The rear axle beam of a warehouse robot swings on one pin, and this cross wall holds that pin's boss in the chassis. Heights are from the top of the floor plate, widths from the chassis's middle plane.

- Spans the two side webs, whose inner faces are 145 mm either side of the middle; the webs are 158 mm high.
- Stands on the 4.76 mm floor plate, which can be slotted to suit.
- Boss axis: on the middle plane, 55.2 mm up. Its 53.7 mm spigot passes through the wall; its 63.5 mm head lies on the rear face.
- A lengthwise wall 12.7 mm thick meets the front face, 97 to 109.7 mm to one side and 77 mm high.
- Load: 6.7 kN vertical, acting 63 mm behind the rear face.
- Indoor use, frequent knocks. 300 a year.

The load hangs behind the wall, so the wall is bent out of its plane, and thickness matters more than height. I use 12.7 mm S355, laser cut and welded to floor, webs and boss.

The moment is 6.7 kN × (63 + 6.35) mm = 465 N m. The weakest level runs through the middle of the 54 mm boss hole, where 236 mm of width is left. If that section took everything, the stress would be 465,000 / (236 × 12.7²/6) = 73 MPa. An 8 mm plate would see about 180 MPa, too much beside welds whose load comes and goes with every rack the robot carries.

The plate is 290 mm wide, to fill the gap between the webs, and 135 mm high. A 40 mm tab under its lower edge drops into a slot in the floor and places it for welding. The boss hole has 0.3 mm of play on the spigot.

The boss hole is the only one. A 50 mm hole on either side of it would save 0.4 kg in all, but one of the two would lie right behind the end of the lengthwise wall, from 45 mm up. The top 32 mm of that wall's 77 mm would then meet no plate and couldn't be welded. With both sides left whole, the wall is welded over its full height, and the plate is the same either way round.

The part in CadQuery (millimetres):

```python
"""Bulkhead. Drawn in (x, z), with heights from the ground: the floor plate's top is at 29.76."""

import cadquery as cq

GROUND, FLOOR_T = 25, 4.76
FLOOR_Z = GROUND + FLOOR_T
WEB_X = 145
TAB = 40
PLATE_T = 12.7
TUBE_D, TUBE_WALL = 63.5, 4.76
PIVOT_Z = 85


def tabs(spots):
    """Tabs under an upright plate, for the floor's slots."""
    return cq.Workplane("XY").pushPoints([(u, FLOOR_Z - 1) for u in spots]).rect(TAB, 4).extrude(PLATE_T)


bulkhead = (
    cq.Workplane("XY")
    .polyline([(-WEB_X, FLOOR_Z), (WEB_X, FLOOR_Z), (WEB_X, 165), (-WEB_X, 165)])
    .close()
    .extrude(PLATE_T)
    .union(tabs([0]))
)
hole = cq.Workplane("XY").center(0, PIVOT_Z).circle(TUBE_D / 2 - TUBE_WALL).extrude(PLATE_T)
bulkhead = bulkhead.cut(hole)  # no others: the lengthwise wall's end is welded to the plate beside it

result = bulkhead
```
